Design the front lid of an oil-filled battery box, which also hangs the battery in the vehicle. Measure from the middle of the box.

The box is a tube 160 x 100 with a 3 mm wall, sealed by a flat gasket 163 x 103 outside. Four 10 mm rods with M5 threads pull the lids together, at 45.5 each side and 57 above and below. Two beams 12 wide run past at 109 each side. Their undersides are 31 above the middle, with M5 threads facing down.

An oil hose with an M6 fitting arrives 17 above the middle. Under the box lies a loose row of ballast, 80 wide, its top 50.8 below the middle; the lid must stop it sliding forward. Overhead, room ends at 53, at 63 within 52 of the middle, and at 31.5 beyond 84.

The battery weighs 20 kg and hangs from two such lids. Oil pushes outward with 0.3 bar at most. Sea water, 2,000 m. One a year.

One plate does the sealing and the hanging, so I mill it from 6061 and anodise it.

The body is 164 x 104 and covers the gasket. A step 153.4 x 93.4, 4 mm high, centres it in the tube with 0.3 mm to spare on each side. Two lobes reach up to the top rods and stop at 62.5, under the 63 mm ceiling. Below, a bar 102 wide takes the lower rods. It reaches 62.5 down, so it overlaps the end of the ballast row by nearly 12 mm.

For hanging, an arm 14 high runs out to 116 on each side, and an upright M5 screw goes through it into the beam. Each of the four screws carries about 49 N. The load is small; it is the hole that sets the thickness. In a 12 mm plate, the 5.5 mm hole leaves 3.25 mm on each side.

The oil port is an M6 thread 10 mm long, drilled on through plate and step. Oil pressure adds only about 110 N to each rod.

The model, in CadQuery:

```python
"""Fore battery cover.

The origin lies in the plate's inner face, at the middle of the box's section; y points up and z into the box.
STRINGER_LOW (the beams' underside), BATTERY_Z and OIL_HOSE_Z are heights from the vehicle's axis, 59 above the middle of the box.
"""

import cadquery as cq

STRINGER_LOW = -28
MAIN_STRINGER_Y = 109
BATTERY_Z = -59
BATTERY_W = 160
BATTERY_H = 100
BATTERY_WALL = 3
BATTERY_R = 8
COVER_T = 12
COVER_SPIGOT = 4
OIL_HOSE_Z = -42
BATTERY_ROD_D, BATTERY_RODS = 10, [(y, z) for y in (-45.5, 45.5) for z in (-57, 57)]  # the covers are screwed hard onto these, which sets the gaskets' squeeze
METRIC = {3: (0.5, 3.4, 5.5, 2.5), 4: (0.7, 4.5, 7, 3), 5: (0.8, 5.5, 8.5, 4), 6: (1, 6.6, 10, 5), 8: (1.25, 9, 13, 6), 10: (1.5, 11, 16, 8), 12: (1.75, 13.5, 18, 10)}

BATTERY_EAR = (STRINGER_LOW - BATTERY_Z - 14, STRINGER_LOW - BATTERY_Z)  # under the stringers
OIL_PORT = (0, OIL_HOSE_Z - BATTERY_Z)


def rounded_block(width, height, thickness, radius):
    return cq.Workplane("XY").box(width, height, thickness, centered=(True, True, False)).edges("|Z").fillet(radius)


def battery_section(inset, thickness):
    return rounded_block(BATTERY_W - 2 * inset, BATTERY_H - 2 * inset, thickness, BATTERY_R - inset)


def cover_plate():
    """Two lobes above and a bar below take the rods; the bar also stops the row of ballast."""
    wide, high, ear = BATTERY_W / 2 + 2, BATTERY_H / 2 + 2, MAIN_STRINGER_Y + 7
    (y, z), lobe = BATTERY_RODS[-1], BATTERY_ROD_D + 1

    def inner_corner(edge):
        c = edge.Center()
        at_ear = abs(abs(c.x) - wide) < 0.01 and any(abs(c.y - h) < 0.01 for h in BATTERY_EAR)
        at_lobe = abs(abs(c.y) - high) < 0.01 and abs(c.x) < y + lobe
        return at_ear or at_lobe

    ears = (
        cq.Workplane("XY", origin=(0, BATTERY_EAR[0], 0))
        .box(2 * ear, BATTERY_EAR[1] - BATTERY_EAR[0], COVER_T, centered=(True, False, False))
    )
    lobes = (
        cq.Workplane("XY")
        .pushPoints([(-y, z - 10), (y, z - 10)])
        .slot2D(20 + lobe, lobe, 90)
        .extrude(COVER_T)
    )
    bar = rounded_block(2 * y + lobe, 20 + lobe, COVER_T, lobe / 2).translate((0, 10 - z, 0))
    return (
        rounded_block(2 * wide, 2 * high, COVER_T, BATTERY_R + 2)
        .union(ears)
        .union(lobes)
        .union(bar)
        .edges("|Z")
        .filter(inner_corner)
        .fillet(3.5)
        .translate((0, 0, -COVER_T))
    )


cover = cover_plate().union(battery_section(BATTERY_WALL + 0.3, COVER_SPIGOT))

# rod holes
cover = cover.faces("<Z").workplane(origin=(0, 0, -COVER_T)).pushPoints(BATTERY_RODS).hole(METRIC[5][1])

# ear holes
cover = (
    cover.copyWorkplane(cq.Workplane("XZ", origin=(0, BATTERY_EAR[0], -COVER_T / 2)))
    .pushPoints([(-MAIN_STRINGER_Y, 0), (MAIN_STRINGER_Y, 0)])
    .hole(METRIC[5][1], BATTERY_EAR[1] - BATTERY_EAR[0])
)

# oil port, threaded M6 for 10 and drilled on through the spigot
cover = cover.faces("<Z").workplane(origin=(*OIL_PORT, -COVER_T)).cboreHole(6 - METRIC[6][0], 6, 10)

result = cover
```
